The lid over the battery bay of a training drone is opened at every change of packs. Datum: the deck's centre, x right, y to the nose, z up.

- Cover two packs, together 150 × 190 mm, whose tops are 60 mm above the deck, and deck instruments from y −185 to +176 mm.
- Stand on a hexagonal deck, 368 mm wide and 421 mm long. Storage leaves 250 mm above it.
- Hinges on the left: two 40 mm leaves on a flat wall at x −177, with 3 mm rivets at y ±43 and ±69, z 14.
- Right side: two catch bushes, 11 mm across, at (160, ±76). Left side: two rest posts, 9 mm across, at (−160, ±76). Their 13 mm flanges sit at z 40 and are glued with the lid shut.
- The rim takes an edge trim for 2 mm sheet. So do air openings, where it stands 1.3 mm into the hole all round.
- Let warm air out. Sun, dry weather.
- 60 a year, without a large steel mould.

Sheet forming fits a lid of this size at 60 a year: ASA for the sun, 2 mm thick to suit the trim, drawn over a raised tool. Every wall leans inward for release. The 2 mm is the finished wall: the skin has about 1.6 times the area inside its rim, so 2 mm sheet would thin to 1.2 mm on average. Start from 4 mm sheet, and correct that on the first shells until the rim, which thins most, comes out at 2 mm and holds the trim. The skin as a whole then averages about 2.5 mm, so mill a 3 mm border round each air opening down to 2 mm, from inside, for its trim.

The shell is 356 mm wide, 389 mm long and reaches 140 mm above the deck, so packs, leads and strap have room. Its left side is a straight wall, on which both hinge leaves lie flat.

Bushes and posts need level ground on a sloping flank. Four round seats, 20 mm across, give it. They are formed at 39.4 mm, 0.6 mm under the flanges; glue fills that gap with the lid shut and so takes up the forming tolerance. The tool sets only the skin's inside, and the skin is thicker here than at the rim: once the sheet is chosen, cut the tool's seats down until the formed ones come out at 39.4 mm, or the gap is lost. The holes are 0.1 mm over their bushes and posts.

Two openings beside the nose, nearly 8 cm² each and about 6 cm² inside their trim, let air out. They also let rain in, which dry-weather use allows.

CAD program (build123d, mm):

```python
"""Canopy."""

import functools
import math
from build123d import *

GLUE = 0.1  # play of a bonded seat
WALL = 2
CANOPY_SKIRT = [(1.5, 178, 96, 218, 22, 110), (20, 177, 95, 216, 22, 108)]
CANOPY_FLANK = [CANOPY_SKIRT[-1], (30, 164, 95, 211, 24, 106), (44, 149, 97, 205, 28, 104), (67, 135, 96, 193, 32, 100), (88, 120, 91, 178, 34, 94)]
CANOPY_CROWN = [(91, 113, 87, 169, 34, 90), (109, 96, 76, 145, 32, 78), (125, 72, 58, 110, 26, 60), (135, 46, 37, 71, 18, 38), (140, 22, 17, 34, 9, 18)]
VENT, VENT_CORNER = [(23, 21), (41, 23), (45, 39), (23, 73), (11, 68), (28, 39)], 3.5  # an eye: along the flank, and up
VENT_TURN, VENT_FACE = 33, (152, 181)  # how far the flank faces from the nose, and how far out the eye lies
HINGE_Y = 56
RIVET_PITCH = 26
RIVET_HOLE = 3.1
CANOPY_RIVET_Z = 14
CATCH_XY, CATCH_SEAT_Z, CATCH_SEAT_D = (160, 76), 40, 20
CATCH_SETTING = 0.6  # glue under bushes and posts: they are bonded with the canopy shut and locked, which takes up its tolerance
BUSH_D = 11
REST_D = 9
ON = (Align.CENTER, Align.CENTER, Align.MIN)


def sin(degrees):
    return math.sin(math.radians(degrees))


def cos(degrees):
    return math.cos(math.radians(degrees))


def tan(degrees):
    return math.tan(math.radians(degrees))


def corners(x, y):
    return [(x, y), (-x, y), (-x, -y), (x, -y)]


def lozenge(a, b, c, corner, nose, inset=0.0):
    """The canopy's outline at one height: a rounded hexagon."""
    flank = math.degrees(math.atan2(c - b, a))
    c -= inset / cos(flank)
    a -= inset
    b = c - a * tan(flank)
    with BuildSketch() as plan:
        Polygon((a, -b), (a, b), (0, c), (-a, b), (-a, -b), (0, -c), align=None)
        fillet([v for v in plan.vertices() if abs(v.X) < 1e-6], nose - inset)
        fillet([v for v in plan.vertices() if abs(abs(v.X) - a) < 1e-6], corner - inset)
    return plan.face()


def dome(tiers, wall=0.0):
    """A solid through tiers of lozenges, smooth within a tier and creased between two. With wall: the room inside."""
    rows = sorted({row for tier in tiers for row in tier})
    faces = {}
    for k, row in enumerate(rows):
        before, after = rows[max(k - 1, 0)], rows[min(k + 1, len(rows) - 1)]
        below = math.degrees(math.atan2(before[1] - row[1], row[0] - before[0]))
        above = math.degrees(math.atan2(row[1] - after[1], after[0] - row[0])) if after != row else 90
        lean, mitre = ((below + above) / 2, wall / cos((above - below) / 2)) if k else (0, wall)
        faces[row] = Pos(0, 0, row[0] - mitre * sin(lean)) * lozenge(*row[1:], inset=mitre * cos(lean))
    steps = [[a[-1], b[0]] for a, b in zip(tiers, tiers[1:]) if a[-1] != b[0]]
    skins = [f for tier in tiers + steps for f in Solid.make_loft([faces[row].outer_wire() for row in tier]).faces() if f.bounding_box().size.Z > 1e-3]
    return Solid(Shell([faces[rows[0]], *skins, faces[rows[-1]]])).fix()


def stump(diameter, top, bottom, edge, lean=3):
    """A drafted round boss with a rounded crown."""
    with BuildPart() as boss:
        with Locations((0, 0, bottom)):
            Cone(diameter / 2 + (top - bottom) * tan(lean), diameter / 2, top - bottom, align=ON)
        fillet(boss.edges().sort_by(Axis.Z)[-1], edge)
    return boss.part


@functools.cache
def canopy_body(inset):
    """The canopy as a solid, shut, with the deck at z = 0."""
    with BuildPart() as canopy:
        add(dome([CANOPY_SKIRT, CANOPY_FLANK, CANOPY_CROWN], inset))
        with Locations(corners(*CATCH_XY)):
            add(stump(CATCH_SEAT_D - 2 * inset, CATCH_SEAT_Z - CATCH_SETTING - inset, CANOPY_SKIRT[1][0] - 6 - inset, 4 - inset))
    return canopy.part


def rounded(points, radius):
    with BuildSketch() as outline:
        Polygon(*points, align=None)
        fillet(outline.vertices(), radius)
    return outline.face()


RIVET_YS = [side * HINGE_Y + end * RIVET_PITCH / 2 for side in (1, -1) for end in (1, -1)]
SKIRT_LEAN = math.degrees(math.atan2(CANOPY_SKIRT[0][1] - CANOPY_SKIRT[1][1], CANOPY_SKIRT[1][0] - CANOPY_SKIRT[0][0]))


def skirt_wall(z):
    return -CANOPY_SKIRT[0][1] + (z - CANOPY_SKIRT[0][0]) * tan(SKIRT_LEAN)


def vent_outline(side):
    return rounded([(side * u, z) for u, z in VENT], VENT_CORNER)


def vent(side, grow=0.0):
    """The room that an eye takes, through the canopy's flank."""
    eye = vent_outline(side).outer_wire()
    room = Solid.extrude(Plane.XZ.offset(5 - VENT_FACE[0]) * Face(eye.offset_2d(grow) if grow else eye), (0, VENT_FACE[1] - VENT_FACE[0] + 10, 0))
    return Rot(0, 0, -side * VENT_TURN) * room


@functools.cache
def make_canopy():
    with BuildPart() as canopy:
        add(canopy_body(0))
        add(canopy_body(WALL), mode=Mode.SUBTRACT)
        add([vent(1), vent(-1)], mode=Mode.SUBTRACT)
        for x, y in corners(*CATCH_XY):
            with Locations((x, y, CATCH_SEAT_Z)):
                Cylinder(((BUSH_D if x > 0 else REST_D) + GLUE) / 2, 4 * WALL, mode=Mode.SUBTRACT)
        with BuildSketch(Plane.YZ.offset(skirt_wall(CANOPY_RIVET_Z))):
            with Locations([(y, CANOPY_RIVET_Z) for y in RIVET_YS]):
                Circle(RIVET_HOLE / 2)
        extrude(amount=2 * WALL, both=True, mode=Mode.SUBTRACT)
    return canopy.part


result = make_canopy()
```
